A robot's upper arm needs a block that carries its two crash buffers. Datum is the shoulder axis; v runs up the arm's centre line, u across. The block stands on a milled face of the arm that reaches 163 mm from the axis. The turret passes 48 mm above that face.

Two lugs on the turret, in the direction of travel 38 mm long at their tips and 42 mm at the buffer's turret side, and centred on a 128 mm radius, stop the arm one each way. First touch should come with the lug's centre 38° from the centre line. Between lug and block goes a bought polyurethane cube of 40 mm, glued on, which a crash squeezes to half. Peak force is 35 kN.

The arm offers M10 threads at (0, 118), (−20, 146), (0, 146) and (20, 146), and two unhardened 10 mm dowels at (±10, 132), standing 15 mm proud. 300 a year.

The block has to hold each buffer square to the lug's path. Its flanks therefore lean 24° each way, and each lies 30 mm behind a radius from the shoulder. With the 40 mm buffer half squeezed, its face is 10 mm short of that radius and the push is nearly along the lug's path.

That gives a wedge 29 mm wide at the inner end, 75 mm at the outer and 51 mm high. The flanks are 56 mm long, enough for the 40 mm buffer.

It is plasma cut from 45 mm S235 plate, which backs the buffer over its whole width and leaves 3 mm to the turret. Holes, counterbores and dowel holes are made in one set-up.

The dowels take the blow. It passes 7.4 mm from the midpoint between them, which adds a couple of 35 × 7.4 / 20 = 13 kN to each one's half of the push. The nearer dowel carries 25.7 kN in all: 25,700 / 78.5 = 327 MPa of mean shear before the screws' friction helps. Four M10 at 24 kN each hold 0.15 × 96 = 14 kN, which leaves about 200 MPa. Unhardened dowels can shear from about 240 MPa, so they hold only while the screws are tight. Hardened dowels of the same size hold without them, and should be fitted. Their holes are 10.02 mm, so the block slides on. The M10 heads are sunk 15 mm, with 2 mm of metal between neighbours.

CAD program (build123d, mm):

```python
"""Shoulder stop. x and y are the brief's u and v; z = 0 is the face toward the turret, and the face at z = 45 lies on the arm."""

from math import cos, radians, sin
from typing import NamedTuple
from build123d import *

def polar(r, angle):
    return r * cos(radians(angle)), r * sin(radians(angle))


def mirrored(spots):
    """The same spots, seen from the other side."""
    return [(-u, v) for u, v in spots]


def symmetric(side):
    return side + mirrored(side)[::-1]


def about(centre, spots):
    return [(centre[0] + u, centre[1] + v) for u, v in spots]


def under(z, x=0, y=0):
    return Plane((x, y, z), (-1, 0, 0), (0, 0, -1))


class Holes(NamedTuple):
    """Like holes in one face. kind: drill, tap, ream, sink (flat floor), bore (milled) or seat (a fit). lead: chamfer at the mouth. fine: a fine thread's pitch."""

    face: Plane
    spots: list
    d: float
    depth: float
    kind: str = "drill"
    through: bool = False
    lead: float = 0
    fine: float = 0


class Slot(NamedTuple):
    """A keyway, a dowel's slot or a zero mark: round-ended, along the x of its face and about its origin."""

    face: Plane
    length: float
    width: float
    depth: float


class Flat(NamedTuple):
    """A milled face, w by h with corners r, about its plane's origin; all within stock above it is cut away. island: a diameter that is left."""

    face: Plane
    w: float
    h: float
    r: float = 0
    stock: float = 7
    island: float = 0


class Scallops(NamedTuple):
    """Screw seats d wide that open to a rim; each spot has the angle in which it opens."""

    face: Plane
    spots: list
    angles: list
    d: float
    depth: float


SLIDE = 0.02
PITCH = {3: 0.5, 4: 0.7, 5: 0.8, 6: 1, 8: 1.25, 10: 1.5, 12: 1.75, 16: 2}
TAP_DRILL = {3: 2.5, 4: 3.3, 5: 4.2, 6: 5, 8: 6.8, 10: 8.5, 12: 10.2, 16: 14}
CLEAR = {3: 3.4, 4: 4.5, 5: 5.5, 6: 6.6, 8: 9, 10: 11, 16: 18}
BLOCK_T = 45
BLOCK_SINK = (18, 15)
STOP_LEAN, STOP_BACK, STOP_FLANK = 24, 30, (103, 159)  # the flanks hold the buffers square to the lugs' way
STOP_SCREWS, STOP_DOWELS = [(0, 118), (-20, 146), (0, 146), (20, 146)], [(-10, 132), (10, 132)]
STOP_DOWEL = (10, 30)


def polygon(points, radius=0):
    with BuildSketch() as outline:
        with BuildLine():
            Polyline(*points, close=True)
        make_face()
        if radius:
            fillet(outline.vertices(), radius)
    face = outline.sketch.face()
    return face if face.normal_at().Z > 0 else -face


def oblong(u0, u1, v0, v1, radius=0):
    return polygon([(u0, v0), (u1, v0), (u1, v1), (u0, v1)], radius)


def disc(r, at=(0, 0)):
    with BuildSketch() as outline:
        with Locations(at):
            Circle(r)
    return outline.sketch.face()


def stadium(length, r, at=(0, 0), angle=0):
    with BuildSketch() as outline:
        with Locations(at):
            SlotCenterToCenter(length, 2 * r, rotation=angle)
    return outline.sketch.face()


def prism(outline, face, height, taper=0):
    """The outline, laid on a face and raised from it; its sides lean in by the taper."""
    with BuildPart() as solid:
        extrude(outline, height, dir=(0, 0, 1))
        if taper:
            draft(solid.faces().filter_by(lambda f: abs(f.normal_at().Z) < 0.5), Plane.XY, taper)
    return solid.part.moved(face.location)


def spun(points):
    with BuildPart() as solid:
        revolve(Plane.XZ * polygon(points), Axis.Z)
    return solid.part


def pitch_of(holes):
    return holes.fine or PITCH[holes.d]


def tap_drill(holes):
    return holes.d - holes.fine if holes.fine else TAP_DRILL[holes.d]


def drilled_depth(holes):
    return holes.depth + (3 * pitch_of(holes) if holes.kind == "tap" and not holes.through else 0)


def hole_shape(holes):
    r, lead = holes.d / 2, holes.lead
    wall = ([(r + lead, 0), (r, -lead)] if lead else [(r, 0)]) + [(r, -holes.depth)]
    if drilled_depth(holes) > holes.depth:
        wall += [(tap_drill(holes) / 2, -holes.depth), (tap_drill(holes) / 2, -drilled_depth(holes))]
    return spun([(0, 0), *wall, (0, wall[-1][1])])


def places(face, spots, lift=0):
    return [face.location * Pos(u, v, lift) for u, v in spots]


def machine(*features):
    """Cuts flats, slots and holes from the piece that is being built."""
    flats, holes = [], []
    for f in features:
        if isinstance(f, Flat):
            outline = disc(f.r) if f.w == f.h == 2 * f.r else oblong(-f.w / 2, f.w / 2, -f.h / 2, f.h / 2, f.r)
            flats.append(prism(outline - disc(f.island / 2) if f.island else outline, f.face, f.stock))
        elif isinstance(f, Scallops):
            flats += [prism(stadium(2 * f.d, f.d / 2, about(spot, [polar(f.d, a)])[0], a), f.face.offset(-f.depth), f.depth) for spot, a in zip(f.spots, f.angles)]
        elif isinstance(f, Slot):
            holes.append(prism(stadium(f.length - f.width, f.width / 2), f.face.offset(-f.depth), f.depth + 1))
        else:
            shape = hole_shape(f)
            holes += [shape.moved(place) for place in places(f.face, f.spots)]
    for cutters in (flats, holes):
        if cutters:
            add(cutters, mode=Mode.SUBTRACT)


def finished(blank, cuts):
    """A casting or blank with the cuts of all its set-ups."""
    with BuildPart() as piece:
        add(blank)
        machine(*[feature for setup in cuts.values() for feature in setup])
    return piece.part


def cleared(face, spots, size, depth, series=CLEAR):
    return Holes(face, spots, series[size], depth, "drill", True)


def reamed(face, spots, d, depth, through=False):
    return Holes(face, spots, d, depth, "ream", through)


def sheet(outline, thickness, holes=(), cuts=None):
    """A flat piece; holes are (spots, diameter)."""
    with BuildPart() as piece:
        with BuildSketch():
            add(outline)
            for spots, d in holes:
                with Locations(*spots):
                    Circle(d / 2, mode=Mode.SUBTRACT)
        extrude(amount=thickness)
    return finished(piece.part, cuts) if cuts else piece.part


def block_cuts(screws, dowels):
    """Both dowels take shear, so both holes are round: pressed into the arm, they slide into the block, which takes an oversize reamer."""
    face = under(0)
    return {"under": [Holes(face, mirrored(screws), *BLOCK_SINK, "sink"), cleared(face, mirrored(screws), 10, BLOCK_T), reamed(face, mirrored(dowels), STOP_DOWEL[0] + SLIDE, BLOCK_T, True)]}


STOP_CUTS = block_cuts(STOP_SCREWS, STOP_DOWELS)


def shoulder_stop_blank():
    side = about(polar(STOP_BACK, 180 - STOP_LEAN), [polar(r, 90 - STOP_LEAN) for r in STOP_FLANK])
    return sheet(polygon(symmetric(side), 2), BLOCK_T)


blank = shoulder_stop_blank()
cuts = STOP_CUTS

with BuildPart() as piece:
    add(blank)
    machine(*[feature for setup in cuts.values() for feature in setup])

result = piece.part
```
